- Where it sits: between two 6002 bearings (15 x 32 x 9 mm) in the upright spindle of a tablet tester's star wheel.
- What it does: keeps the bearings apart and passes the wheel's weight from the upper one to the lower one, which stands on a lip in the housing.
- Datum: lower face of the lower bearing. The upper bearing's lower face must lie 26 mm above it.
- The housing's bore is 32 H7. The whole set slides in from above, already on its shaft.
- On each bearing the outer ring's end face runs from 28 to 32 mm in diameter. Shields and the turning inner ring lie inside that.
- Load: about 20 N of wheel and shaft, steady; slow stepping motion.
- Sealed from dust above. 60 needed each year.

The inner rings turn and the outer ones don't, so the spacer may touch only the outer rings. That sets its bore at 28 mm, where the shields begin.

Its length is 26 less one bearing width of 9, which is 17 mm. This is the one size that matters, so both ends are faced to length. The outside is 31.9 mm, 0.1 mm under the housing's bore: it slides in with the bearings but can't drift off their faces. Outer edges have 0.5 mm chamfers to enter the bore easily.

After the chamfer each end face still runs from 28 to 30.9 mm in diameter, about 134 mm². Under 20 N that is 0.15 MPa, so strength doesn't choose the material. I turn it from 6061 aluminium.

The part in build123d (millimetres):

```python
"""Bearing spacer. z = 0 is its lower end, 9 mm above the lower face of the lower bearing."""

from build123d import *

WHEEL_BEARING, WHEEL_BEARING_Z = (15, 32, 9), (267, 293)  # 6002


def outline(points, radius=0, plane=Plane.XY):
    with BuildSketch(plane) as sketch:
        Polygon(*points, align=None)
        if radius:
            fillet(sketch.vertices(), radius)
    return sketch.sketch


def half_section(*points):
    """The half section of a round piece, as radius and height."""
    return outline(points, plane=Plane.XZ)


def pillar_section(d, height, bore=0):
    return half_section((bore / 2, 0), (d / 2 - 0.5, 0), (d / 2, 0.5), (d / 2, height - 0.5), (d / 2 - 0.5, height), (bore / 2, height))


with BuildPart() as spacer:
    revolve(pillar_section(WHEEL_BEARING[1] - 0.1, WHEEL_BEARING_Z[1] - WHEEL_BEARING_Z[0] - WHEEL_BEARING[2], 28), Axis.Z)

result = spacer.part
```
